- Carries the measuring gears of a height gauge and sets their distance from a rack on the column.
- Datum: the column's axis; x right, y up, in mm.
- Supports on the slider: 2 mm pins, standing out 2 mm, at (-12, 9) and (48, -9); M2.5 screws at (-12, -9) and (48, 9). The pins' spacing varies slightly.
- Steel journals, 3.97 across, turn at (11, ±10.32). A 1.97 pivot turns at (18.23, 0).
- Three spacer posts with 4.03 ends, 1.5 long: (-3, 0), (30, ±12).
- A flat cable, 4.9 wide, leaves to the right along y = 0. A 2.5 wide cable tie must hold it near x = 55, so that a pull does not reach the sensor.
- Room: x from -18 to 60, y within ±18.5.
- Light loads, greased journals. 3,000 a year.

Steel journals can run directly in brass, so a flat plate of C260 serves as frame and bearings in one. It is 1.5 mm thick, the length of the posts' ends, and 32 mm high to pass between the obstacles above and below. A laser cuts the outline, and the bearing holes are reamed to 4 and 2 mm.

Position against the rack matters most, so the pin nearer to it, at (-12, 9), enters a reamed 2.02 mm hole. The far pin enters a slot 2.02 mm wide and 3 mm long that points at the first. It stops rotation but lets the pins' spacing vary. The screws pass through 2.9 mm holes and only clamp.

A tongue 9.5 mm wide runs 7 mm out to the right for the cable. Two notches, 3.5 mm long, keep the tie from sliding off. The neck between them is 5.5 mm, wider than the cable, so no core is drawn over a cut edge.

The part in OpenSCAD (millimetres):

```openscad
// Lower plate.

$fn = 96;

PIN_D = 2;
SLIP = 0.02;
RACK_M = 0.5;
RACK_FLAT = 7;
RACK_LINE = RACK_FLAT - RACK_M;
PINION_TEETH = 18;
TRAIN_M = 0.4;
GEAR_TEETH = 45;
CENTRE_TEETH = 18;
TRAIN_ANGLE = 125;
TRAIN = TRAIN_M * (GEAR_TEETH + CENTRE_TEETH) / 2;
PINION_X = RACK_LINE + RACK_M * PINION_TEETH / 2;
PINIONS = [for (side = [1, -1]) [PINION_X, side * TRAIN * sin(TRAIN_ANGLE)]];
CENTRE = [PINION_X - TRAIN * cos(TRAIN_ANGLE), 0];
PLATE_T = 1.5;
PLATE_H = 32;
LOWER_PLATE = [-16, 52];
POSTS = [for (x = [-12, 48], y = [-9, 9]) [x, y]];
PLATE_SCREWS = [POSTS[0], POSTS[3]];
PLATE_PINS = [POSTS[1], POSTS[2]];
PIN_SLOT = 3;  // the pin beside the rack places the lower plate; the far one, in a slot this long, only keeps it from turning
PILLARS = [[-3, 0], [30, -12], [30, 12]];
JOURNAL_D = 4;
PIVOT_D = 2;
PILLAR_D = 4;
// on the lower plate, for a cable tie 2.5 wide
TONGUE_L = 7;
TONGUE_W = 9.5;
TIE_X = 55;
TIE_NECK = 5.5;
TIE_NOTCH = 3.5;
LOWER_HOLES = [[PILLAR_D, PILLARS], [JOURNAL_D, PINIONS], [PIVOT_D, [CENTRE]], [PIN_D + SLIP, [PLATE_PINS[0]]]];  // reamed

module rounded_rectangle(l, w, r) {
    offset(r = r)
        square([l - 2 * r, w - 2 * r], center = true);
}

module plate(ends, holes) {
    difference() {
        translate([(ends[0] + ends[1]) / 2, 0])
            rounded_rectangle(ends[1] - ends[0], PLATE_H, 4);
        for (hole = holes, place = hole[1])
            translate(place)
                circle(d = hole[0]);
    }
}

// It points at the other pin, so that the distance of the two is free to scatter.
module pin_slot() {
    way = PLATE_PINS[1] - PLATE_PINS[0];
    d = PIN_D + SLIP;
    translate(PLATE_PINS[1])
        rotate(atan2(way[1], way[0]))
            hull()
                for (side = [-1, 1])
                    translate([side * (PIN_SLOT - d) / 2, 0])
                        circle(d = d);
}

// The sensor lead is tied in the notches of the tongue, so that no pull on it reaches the stator.
module tongue() {
    difference() {
        translate([LOWER_PLATE[1], 0])
            rounded_rectangle(2 * TONGUE_L, TONGUE_W, 1);
        for (side = [-1, 1])
            translate([TIE_X, side * (TIE_NECK + TIE_NOTCH) / 2])
                rounded_rectangle(TIE_NOTCH, TIE_NOTCH, 0.5);
    }
}

linear_extrude(PLATE_T)
    difference() {
        union() {
            plate(LOWER_PLATE, concat(LOWER_HOLES, [[2.9, PLATE_SCREWS]]));
            tongue();
        }
        pin_slot();
    }
```
